Eight of these hold the air lines on each chemical pump, and 300 pumps are built a year: 2,400 pieces. Each clamps a flared tube on a fitting and is tightened by hand. Distances are from the fitting's collar.
- The fitting has a 1/2-20 UNF thread, 10 mm long, then a 6.35 mm nose to 17.5 mm that ends in a 45° cone.
- The PFA tube is 6.35 mm outside. Over the nose it is 8.7 mm wide, and it narrows again at the cone, where it must be pressed.
- The nut must not touch the collar when tight.
- The nearest neighbour is a flat face, parallel to the axis and 10.5 mm from it.
- Air of up to 5 bar; acid fumes; no metal.

At 2,400 identical pieces a year a mould pays, and polypropylene moulds well and stands the fumes. The thread comes off an unscrewing core.

Inside, the thread leads to an 11.4 mm room that clears the flare, then to a 45° cone that presses the tube against the nose. A 6.65 mm hole lets the tube out with 0.3 mm of play. The nut starts 1.5 mm from the collar, so the cone takes all the tightening, and it is 20 mm long.

The outside is 19 mm at the rim, which clears the flat face by 1 mm, and has eight flutes, about 1 mm deep, for the fingers. They stop 4 mm short of the rim and leave a plain band round the thread's mouth. Outside and flutes have 1° of draft so that the nut leaves the mould, and the foot of each flute is rounded to 1.2 mm. The wall over the thread is about 3 mm, and 2 mm under the flutes.

The part in build123d (millimetres):

```python
"""Air nut."""

from collections import namedtuple
from math import copysign, radians, tan
from build123d import *

Thread = namedtuple("Thread", "d pitch")
PLAY, EDGE = 0.3, 0.5
Flare = namedtuple("Flare", "od bore thread thread_l nose_l nut_l")
AIR = Flare(6.35, 4, Thread(12.7, 1.27), 10, 7.5, 20)
Grip = namedtuple("Grip", "d flutes flute_d flute_circle")
AIR_GRIP = Grip(19, 8, 3, 20)
NUT_GAP, NUT_BAND = 1.5, 4
NUT_DRAFT, NUT_BLEND = 1, 1.2  # on the moulded air nut


def core(thread):
    """The tap drill."""
    return round(thread.d - thread.pitch, 1)


def drum(d, z0, z1, edge=EDGE):
    """Outline of a cylinder whose edge at z1 is broken."""
    return [(d / 2, z0), (d / 2, z1 - copysign(edge, z1 - z0)), (d / 2 - edge, z1)]


def flare_cone(flare, r):
    """The point at radius r of the cone that the nut presses on, from the fitting's collar."""
    return r, flare.thread_l + flare.nose_l + 0.7 * (flare.od - flare.bore) + flare.od / 2 - r


def nut_room(flare):
    """Outline inside a flare nut, from the end of its thread to the tube's hole."""
    r, hole = core(flare.thread) / 2, (flare.od + PLAY) / 2
    return [(r, flare.thread_l + 2), flare_cone(flare, r), flare_cone(flare, hole), (hole, NUT_GAP + flare.nut_l)]


def section(outline, bore=0):
    """The half section between an outline and a bore, to be revolved."""
    with BuildSketch(Plane.XZ) as sketch:
        Polygon((bore / 2, outline[0][1]), *outline, (bore / 2, outline[-1][1]), align=None)
    return sketch.sketch


def nut_outline(flare, grip, draft=0):
    foot, *top = drum(grip.d, NUT_GAP, NUT_GAP + flare.nut_l)
    return [foot, *((r - flare.nut_l * tan(radians(draft)), z) for r, z in top)]


flare = AIR
grip = AIR_GRIP
draft = NUT_DRAFT
blend = NUT_BLEND

with BuildPart() as flute:
    with BuildSketch(Plane.XY.offset(NUT_GAP + NUT_BAND)):
        Circle(grip.flute_d / 2)
    extrude(amount=flare.nut_l, taper=-draft)
    if blend:
        fillet(flute.edges().sort_by(Axis.Z)[0], blend)
with BuildPart() as nut:
    revolve(section(nut_outline(flare, grip, draft)))
    room, r = nut_room(flare), flare.thread.d / 2
    revolve(section([(r, NUT_GAP), (r, room[0][1]), *room]), mode=Mode.SUBTRACT)
    with PolarLocations(grip.flute_circle / 2, grip.flutes):
        add(flute.part, mode=Mode.SUBTRACT)

result = nut.part
```
